Between a shaft seal and a ball bearing lies a 5 mm gap, in a housing bored 22 mm. This part fills it. Distances run from the seal's face toward the bearing.
- The seal, 16 mm outside, lies flush with a step in the bore and must not creep out. Grease pushes on it at up to 0.3 bar.
- The bearing is 22 mm outside. Only its outer ring, from 18 mm diameter outward, may be touched.
- It passes on about 45 N of thrust from bearing to step.
- The 8 mm shaft turns inside it without contact.
- Water that gets past the seal must reach a 2.5 mm weep hole in the housing's underside, 3.1 mm from the seal, and not the bearing.
- It drops in by hand, in any rotation, and drops out for service. 24 a year.

It is a small cup, turned from 6061. A 1.2 mm web lies against the seal and the step; the grease pushes on it with only about 5 N. From the web a rim runs to the bearing, 18 mm inside and 20.5 mm outside, so it meets the outer ring alone. 45 N on that rim is about 0.6 MPa.

The web is 21.9 mm across, 0.1 mm under the bore, so the part slides in and out by hand. Its 10 mm hole clears the shaft by 1 mm all round.

Draining has to work in any rotation. The rim is smaller than the bore, which leaves a ring-shaped channel 0.75 mm deep around it. Six 2 mm holes lead from inside the cup into this channel, level with the weep. Water finds the lowest hole and runs round to the outlet.

CAD program (FreeCAD, mm):

```python
"""Seal retainer. Its web backs the seal and its rim meets the bearing's outer ring; its holes drain to the weep however it is turned."""

import math

import FreeCAD as App
import Part
from FreeCAD import Vector

TUBE_BORE = 10
RETAINER_L, RETAINER_WEB, RETAINER_RIM, RETAINER_PLAY, RETAINER_HOLES = 5, 1.2, (18, 20.5), 0.1, (6, 2)  # count and size of its drains
BEARING_D = 22
BEARING_AT = 417
RETAINER_AT = BEARING_AT - RETAINER_L
WEEP_AT = BEARING_AT - (RETAINER_L - RETAINER_WEB) / 2


def turned(*outline):
    """A solid of revolution about z from (radius, z) corners."""
    points = [Vector(x, 0, z) for x, z in outline]
    profile = Part.Face(Part.makePolygon(points + points[:1]))
    return profile.revolve(Vector(0, 0, 0), Vector(0, 0, 1), 360)


bore, (inner, outer), r = TUBE_BORE / 2, (d / 2 for d in RETAINER_RIM), (BEARING_D - RETAINER_PLAY) / 2
retainer = turned((bore, 0), (r - 0.3, 0), (r, 0.3), (r, RETAINER_WEB), (outer, RETAINER_WEB), (outer, RETAINER_L), (inner, RETAINER_L), (inner, RETAINER_WEB), (bore, RETAINER_WEB))
for i in range(RETAINER_HOLES[0]):
    angle = math.radians(90 + i * 360 / RETAINER_HOLES[0])
    direction = Vector(math.cos(angle), math.sin(angle), 0)
    retainer = retainer.cut(Part.makeCylinder(RETAINER_HOLES[1] / 2, r, Vector(0, 0, WEEP_AT - RETAINER_AT), direction))

result = retainer
Part.show(result)
```
